This skin covers the front of a plush puppy's head, from the ears forward to the snout. The snout has another colour and is a separate piece. Datum: the middle of the collar; x forward, y left, z up the neck, in mm.

- Rear seam to the nape's skin at x 0; front seam to the snout at x 48, about 55 wide and 65 high.
- Below, it ends inside a collar of 32.5 radius, and a flat throat panel is sewn in at z 15.
- Hard skull inside: x to 38, y ±50, z 16 to 101, with fibre over it.
- Eyes: 28 × 30 mm backs on 4 mm posts at (40.5, ±26.5, 76.5), facing 24° outward and 14° up. A washer clamps the cloth behind each. Each must stand a 90 N pull.
- Head at most 140 wide, crown below z 125.
- Ears are sewn on at (0, ±41.5, 92.5).
- 100,000 a year.

A puppy's face wants broad cheeks, and the skull needs padding. The skin is about 123 mm wide, which leaves room for some 10 mm of fibre beside the skull, and its crown is near z 110.

Plush is stretched over a last, so cheeks and forehead come in one piece without darts across the face. It is then trimmed at the snout's seam and at the neck, where the hem lies at z 2, hidden by the collar.

Each eye gets a shallow flat seat pressed into the form, 27 mm across. The eye's back then lies flat on the cloth, and the washer can clamp it evenly all round; on a domed surface it would pinch at two points. The hole in each seat is 5.5 mm for the 4 mm post. It is kept small so that as much cloth as possible stays under the washer for the 90 N pull.

The model, in CadQuery:

```python
"""Face skin."""

import math
import cadquery as cq

CLOTH = 1.5  # backing with its pile pressed flat
CRANIUM = ((3, 0, 62), (45, 57, 48), 2.4)
CHEEKS = ((7, 0, 40), (41, 61, 33), 2.4)
MUZZLE = ((42, 0, 55), (25, 25, 22), 2.1)
CHIN = ((37, 0, 35), (24, 27, 22), 2.2)
NECK_R, NECK_HEM = 31.5, 2
HEAD_SEAM, MUZZLE_SEAM = 0, 48  # under the pile
EYE_AT, EYE_YAW, EYE_PITCH, EYE_ROLL = (40.5, 26.5, 76.5), 24, 14, 25
NOSE_AT, NOSE_PITCH = (62.5, 0, 66.5), 22
MOUTH_AT, MOUTH_CORNER = (61, 0, 44), (56, 20, 42.5)
POST_HOLE = 5.5  # for the posts of eyes and nose


def polar(radius, angle):
    return radius * math.cos(math.radians(angle)), radius * math.sin(math.radians(angle))


def turned(axis, angle):
    return cq.Location(cq.Vector(0, 0, 0), cq.Vector(*axis), angle)


FORWARD = cq.Location(cq.Plane.named("YZ"))


def eye(side):
    """An eye's seat in the head, with z outward and y toward its lid. side is the sign of the head's y."""
    x, y, z = EYE_AT
    aim = turned((0, 0, 1), side * EYE_YAW) * turned((0, 1, 0), -EYE_PITCH)
    return cq.Location(cq.Vector(x, side * y, z)) * aim * FORWARD * turned((0, 0, 1), side * EYE_ROLL)


NOSE = cq.Location(cq.Vector(*NOSE_AT)) * turned((0, 1, 0), -NOSE_PITCH) * FORWARD
MOUTH = cq.Location(cq.Vector(*MOUTH_AT)) * FORWARD


def lump(at, half, n):
    """n: 2 an ellipsoid, 3 full, 6 nearly a box."""

    def distance(p):
        q = [abs(v - c) / h + 1e-9 for v, c, h in zip(p, at, half)]
        r = sum(v**n for v in q) ** (1 / n)
        return (r - 1) / math.hypot(*((v / r) ** (n - 1) / h for v, h in zip(q, half)))

    return distance


def column(radius, middle, half, n):
    """A lump that is round about z."""
    side = lump((0, 0, middle), (radius, radius, half), n)
    return lambda p: side((math.hypot(p[0], p[1]), 0, p[2]))


def roll(a, b, radius_a, radius_b):
    way = [v - u for u, v in zip(a, b)]

    def distance(p):
        t = min(max(sum((v - u) * w for v, u, w in zip(p, a, way)) / sum(w * w for w in way), 0), 1)
        return math.dist(p, [u + t * w for u, w in zip(a, way)]) - radius_a - t * (radius_b - radius_a)

    return distance


def blend(width, *shapes):
    """The shapes joined, with the creases between them rounded over that width."""

    def distance(p):
        a = shapes[0](p)
        for shape in shapes[1:]:
            b = shape(p)
            a = min(a, b) - max(width - abs(a - b), 0) ** 3 / (6 * width**2)
        return a

    return distance


def dent(width, shape, *hollows):
    around = blend(width, lambda p: -shape(p), *hollows)
    return lambda p: -around(p)


def placed(where, shape):
    frame = cq.Plane(where)
    (x, y, z), axes = frame.origin.toTuple(), [v.toTuple() for v in (frame.xDir, frame.yDir, frame.zDir)]
    return lambda p: shape([(p[0] - x) * a + (p[1] - y) * b + (p[2] - z) * c for a, b, c in axes])


def both_sides(shape):
    return lambda p: shape((p[0], abs(p[1]), p[2]))


def seat(half_x, half_y):
    """The flat that an eye or the nose pulls into the plush."""
    return lambda p: math.hypot(max(math.hypot(max(abs(p[0]) - half_x + half_y, 0), p[1]) - half_y, 0), min(p[2] - 5, 0)) - 5


def reach(shape, start, way, depth):
    """The point at that depth under the face, on the way out from start."""
    at = lambda s: [u + s * w for u, w in zip(start, way)]

    def height(s):
        p = at(s)
        here = shape(p)
        if not depth or here < -3 * depth - 2:
            return here + depth
        slope = math.hypot(*((shape([v + 0.01 * (i == k) for i, v in enumerate(p)]) - here) / 0.01 for k in range(3)))
        return here / max(slope, 0.7) + depth

    near, far, low, high = 0, 0, 0, height(0)
    while high < 0:
        near, low, far = far, high, far + min(max(-0.8 * high, 0.5), 8)
        high = height(far)
    for _ in range(5):
        low = max(low, near - far)
        s = near + (far - near) * low / (low - high) if low < 0 else near
        here = height(s)
        near, low, far, high = (s, here, far, high) if here < 0 else (near, low, s, here)
    return at(s)


def sections(shape, base, size, depth, spread=(0, 0), rise=(0, 0, 0), count=(48, 16)):
    """Rings of points from the plane base to the tip, evenly spaced along each meridian. Rays find them, which start from an oval
    of half sizes spread: level ones along rise, then a fan in the proportions of size. count: points in a ring, and rings."""
    around, rings = count
    level = math.hypot(*rise) / (math.hypot(*rise) + 1.6 * size[2])
    steps = [0.12, 0.45, *range(1, rings - 1), rings - 1.45, rings - 1.12]  # closer at the ends, where a loft would swing

    def point(turn, t):
        out, up = polar(1, 89 * max(t - level, 0) / (1 - level))
        c, s = polar(out, turn)
        start = base.toWorldCoords(cq.Vector(*rise) * min(t / level if level else 0, 1) + cq.Vector(spread[0] * c, spread[1] * s, 0))
        way = (base.xDir * (size[0] * c) + base.yDir * (size[1] * s) + base.zDir * (size[2] * up)).normalized()
        return reach(shape, start.toTuple(), way.toTuple(), depth)

    def meridian(turn):
        rough = [point(turn, k / (rings - 1)) for k in range(rings)]
        run = [0]
        for a, b in zip(rough, rough[1:]):
            run.append(run[-1] + math.dist(a, b))
        ring = [rough[0]]
        for k in steps:
            s = run[-1] * k / (rings - 1)
            i = sum(r <= s for r in run) - 1
            ring.append(point(turn, (i + (s - run[i]) / (run[i + 1] - run[i])) / (rings - 1)))
        return [*ring, rough[-1]]

    *rest, last = [[cq.Vector(*p) for p in ring] for ring in zip(*(meridian(360 * k / around) for k in range(around)))]
    middle = sum(last, cq.Vector(0, 0, 0)) * (1 / around)
    normal = (last[0] - middle).cross(last[around // 4] - middle).normalized()
    return [*rest, [p - normal * (p - middle).dot(normal) for p in last]]


def hoop(ring):
    return cq.Wire.assembleEdges([cq.Edge.makeSpline(ring, periodic=True, parameters=list(range(len(ring) + 1)))])


def stuffed(form, depth=0.0):
    """The solid of a form, or of what lies that deep under its face."""
    return cq.Solid.makeLoft([hoop(ring) for ring in sections(depth=depth, **form)])


def plush(form):
    """The cloth over a form, open at its base."""
    faces, rims = [], []
    for solid in (stuffed(form), stuffed(form, CLOTH)):
        base = min(solid.Faces(), key=lambda f: form["base"].toLocalCoords(f.Center()).z)
        faces += [f for f in solid.Faces() if not f.isSame(base)]
        rims.append(base.outerWire())
    return cq.Solid.makeSolid(cq.Shell.makeShell([*faces, cq.Face.makeFromWires(rims[0], rims[1:])])).fix()


def head():
    face = blend(12, lump(*CRANIUM), lump(*CHEEKS), blend(6, lump(*MUZZLE), lump(*CHIN)))
    x, y, z = MOUTH_CORNER
    mouth = blend(3, placed(MOUTH, seat(9, 1.6)), both_sides(roll((MOUTH_AT[0] + 3, *MOUTH_AT[1:]), (x + 3, y, z), 3, 3)))
    return dent(3, blend(6, face, column(NECK_R, 12, 20, 6)), both_sides(placed(eye(1), seat(13.5, 13.5))), placed(NOSE, seat(8, 5)), mouth)


def face_form():
    base = cq.Plane((HEAD_SEAM, 0, MOUTH_AT[2]), (0, 1, 0), (1, 0, 0))
    return dict(shape=head(), base=base, size=(50, 52, 62), spread=(8, 8), count=(96, 42))


def post_hole(where, d=POST_HOLE):
    """Punched along the head's x, through the cloth under that seat."""
    x, y, z = (where * cq.Location(cq.Vector(0, 0, -CLOTH / 2))).toTuple()[0]
    low = HEAD_SEAM - 20
    return cq.Workplane("YZ", origin=(low, y, z)).circle(d / 2).extrude(x + 10 - low)


# from the head's seam to the muzzle's, above the neck's hem
room = cq.Workplane("XY", origin=(HEAD_SEAM - 10, 0, NECK_HEM)).box(
    MUZZLE_SEAM - HEAD_SEAM + 10, 160, 120, centered=(False, True, False)
)

skin = cq.Workplane(obj=plush(face_form())).intersect(room)
for side in (-1, 1):
    skin = skin.cut(post_hole(eye(side)))

result = skin
```
